- Ends a drone's spray boom and feeds two nozzles, one on each side.
- Datum: where the boom's axis meets the line through both nozzles, at right angles.
- Boom: aluminium tube, 16 mm outside, 14 mm inside. It ends 10 mm before the datum.
- Nozzles: centred 50 mm to each side. Each has a 12.1 mm port, 12 mm deep, whose floor is 42 mm from the datum. The port has 1.75 mm of polypropylene wall, a snap groove 4 to 7.1 mm from its floor, 0.45 mm deep, and a 20° lead-in.
- An O-ring, 9.5 × 1.5 mm, seals in the last 4 mm before each port's floor.
- Nozzles are pushed on by hand and changed in the field.
- 1 L/min in total at 2 bar, pesticide and fertiliser.
- Knocks from crops and handling.
- Yearly need: 60,000.

Three hollow arms with snap ridges and seal seats make an injection moulding. Glass-filled nylon gives thin spigots the strength to survive a knock.

The boom is glued 20 mm deep into a socket with about 2.6 mm of wall. The socket tapers slightly, so its core pulls out. A 5.5 mm passage leads on to the nozzles.

Each arm is a 12 mm spigot that ends 42 mm from the middle. Near its end a 0.1 mm ridge snaps into the nozzle's groove. Water at 2 bar pushes the nozzle off with only 0.2 MPa × 113 mm² = 23 N. The tip steps down to 9.7 mm for the O-ring and has a 20° nose that spreads the ring as it goes on.

Nozzles are fitted and changed by hand, so the ridge is low and its back slopes over the last 0.6 mm. With a square back, a nozzle that has snapped home couldn't be pulled off. A 0.4 mm ridge would be 0.7 mm wider than the port, and to stretch the port's wall by that 6% takes several hundred newtons.

The 0.1 mm ridge is 0.1 mm wider than the port and stretches its wall by 0.8%. About 3.5 mm of the wall's length takes part, with a hoop tension of 1300 MPa × 0.008 × 1.75 mm × 3.5 mm = 64 N, so it squeezes the ridge with 2π × 64 N = 400 N. At a friction of 0.2 and a front slope of 1 in 24, a nozzle goes on with about 100 N, a firm push. To take it off, twist it while pulling: 0.5 N m overcomes the friction, and the back's slope of 1 in 6 leaves 400 N / 6 = 67 N to pull. That is also what holds the nozzle against the water's 23 N if vibration takes the friction away. A port 0.05 mm wider would halve it to 33 N. Steel can still be cut away to raise the ridge if a nozzle doesn't hold well over 23 N.

The mould has three slides. The two in the arms core the 6.6 mm bores and also form the O-ring seats, so no parting line crosses a sealing face.

CAD program (CadQuery, mm):

```python
"""Boom tee. The boom enters along X; the nozzles sit on the arms along Y."""

import math
import cadquery as cq

OUTLET_D = 12
SPIGOT_NOSE_D, SPIGOT_NOSE_L, SPIGOT_BORE = 9.7, 3, 6.6  # a step for an O-ring at the end of each snap spigot
LEAD_ANGLE = 20
SPIGOT_LEAD = 1
BARB = 0.1  # low enough to push a nozzle over it by hand
BARB_FROM = 4
BARB_TO = 7
TEE_GATE_Y = 12
BOOM_D = 16
BOOM_TEE_DEPTH = 10
TEE_ARM = 42
SIDES = (1, -1)


def tan(angle):
    return math.tan(math.radians(angle))


def boss(d, height, draft, at, direction):
    """A drafted round, d across where it starts."""
    return cq.Workplane(
        obj=cq.Solid.makeCone(d / 2, d / 2 - height * tan(draft), height, cq.Vector(*at), cq.Vector(*direction))
    )


def gate_land(x, width, z=0, y=0, height=2.2):
    """A small flat without draft at the piece's end, where the runner is cut off."""
    return cq.Workplane("XY").box(1, width, height, centered=(True, True, False)).translate((x - math.copysign(0.5, x), y, z))


def arms():
    """Both spigots in one piece, each with a barb and an O-ring step with the lead-in that spreads the ring.

    The back of the barb slopes too, so that a nozzle can be pulled off.
    """
    r, nose = OUTLET_D / 2, SPIGOT_NOSE_D / 2
    half = [
        (TEE_ARM - BARB_TO, r),
        (TEE_ARM - BARB_TO + 0.6, r + BARB),
        (TEE_ARM - BARB_FROM, r),
        (TEE_ARM - SPIGOT_NOSE_L, r),
        (TEE_ARM - SPIGOT_NOSE_L, nose),
        (TEE_ARM - SPIGOT_LEAD, nose),
        (TEE_ARM, nose - SPIGOT_LEAD * tan(LEAD_ANGLE)),
        (TEE_ARM, 0),
    ]
    return (
        cq.Workplane("YZ")
        .polyline([(-y, z) for y, z in reversed(half)] + half)
        .close()
        .revolve(360, (0, 0, 0), (1, 0, 0))
        .edges()
        .filter(lambda e: abs(abs(e.Center().y) - (TEE_ARM - SPIGOT_LEAD)) < 0.001)
        .fillet(0.5)
    )


mouth = BOOM_TEE_DEPTH + 20
boom_end = cq.Workplane("YZ", origin=(-mouth, 0, 0))

tee = (
    boom_end.circle(BOOM_D / 2 + 2.8).extrude(23)
    .union(cq.Workplane("YZ", origin=(-mouth, 0, 0)).circle(5.6).extrude(mouth))
    .union(arms())
    .union(gate_land(OUTLET_D / 2 + 0.4, 4.4, 0, TEE_GATE_Y, 1))
    .cut(boss(BOOM_D + 0.45, 20, 0.55, (-mouth, 0, 0), (1, 0, 0)))
    .cut(boss(6, mouth, 0.6, (-mouth, 0, 0), (1, 0, 0)))
)
for s in SIDES:
    tee = tee.cut(boss(SPIGOT_BORE, TEE_ARM, 0.6, (0, s * TEE_ARM, 0), (0, -s, 0)))

result = tee
```
